- Ties the moving end of an energy chain to the upright ram of a welding gantry, and offers a seat for a fibre guide.
- Datum: the ram's flat back face, its centreline, and its top end; x to the right.
- Ram: 100 wide, with 5.5 holes at x = ±40.75, 70 and 190 below the top. Screws come from the front.
- Chain end: 58 wide, centred at x = −95, behind the ram's back face. Two M5 bolts at x = −112 and −78, 160 below the top, with nuts on the front side.
- Fibre guide: two M5 screws from behind, at x = −5 and 20, 65 below the top.
- Load: 30 N along the ram from chain and cables, with constant reversals.
- 12 a year.

Every seat lies parallel to the ram's back, so one flat plate does the job without a bend. It is laser-cut from 6 mm aluminium, then drilled and tapped.

The body is 100 mm wide, like the ram, and 144 mm high, which takes in both rows of screws. A 36 mm high arm reaches left to x = −125 and covers the chain's full width. There the chain's nuts stand more than 20 mm outside the ram's edge, where a spanner gets at them.

The ram's screws arrive from the front and the guide's from behind. Both find M5 threads in the plate, 1.2 diameters long, so neither needs loose nuts.

The chain pulls along the ram, in the plate's own plane, where the arm is stiffest. Even 30 N straight off the plate, 45 mm from the ram's edge, would give only 30 × 45 / 216 = 6 MPa.

CAD program (OpenSCAD, mm):

```openscad
// Ram chain plate.

$fn = 96;
eps = 0.1;

M5 = 5;
M5_CLEARANCE = 5.5;
STAGE_W = 100;
MOUNT_START = 70;
MOUNT_PITCH = 120;
MOUNT_Y = 40.75;
RAM_X = -88;
Z_STAGE_TOP = 1880;
END_BOLT = [45, 17];
Z_CHAIN_X = RAM_X - 95;
Z_PLATE_T = 6;
Z_CHAIN_START = 1668;  // height of the fixed pin
Z_CHAIN_END = 97;      // from the fixed pin to the moving pin
FIBRE_GUIDE_SCREWS_X = [-5, 20];
FIBRE_GUIDE_DROP = 65;
CORNER_R = 3;

// The chain's moving end bracket, from the top of the stage
chain_x = Z_CHAIN_X - RAM_X;
chain_z = Z_CHAIN_START + Z_CHAIN_END - END_BOLT[0] - Z_STAGE_TOP;

module outline() {
    // outer corners, then inner ones
    offset(r = CORNER_R) offset(delta = -CORNER_R)
        offset(r = -CORNER_R) offset(delta = CORNER_R)
            union() {
                translate([0, -MOUNT_START - MOUNT_PITCH / 2])
                    square([STAGE_W, MOUNT_PITCH + 24], center = true);
                translate([chain_x - 30, chain_z - 18])
                    square([90, 36]);
            }
}

// Through the plate, along y
module hole(x, z, d) {
    translate([x, -eps, z])
        rotate([-90, 0, 0])
            cylinder(d = d, h = Z_PLATE_T + 2 * eps);
}

difference() {
    translate([0, Z_PLATE_T, 0])
        rotate([90, 0, 0])
            linear_extrude(Z_PLATE_T)
                outline();

    // base
    for (x = [-MOUNT_Y, MOUNT_Y], z = [-MOUNT_START, -MOUNT_START - MOUNT_PITCH])
        hole(x, z, M5);

    // chain
    for (side = [-1, 1])
        hole(chain_x + side * END_BOLT[1], chain_z, M5_CLEARANCE);

    // fibre guide
    for (x = FIBRE_GUIDE_SCREWS_X)
        hole(x, -FIBRE_GUIDE_DROP, M5);
}
```
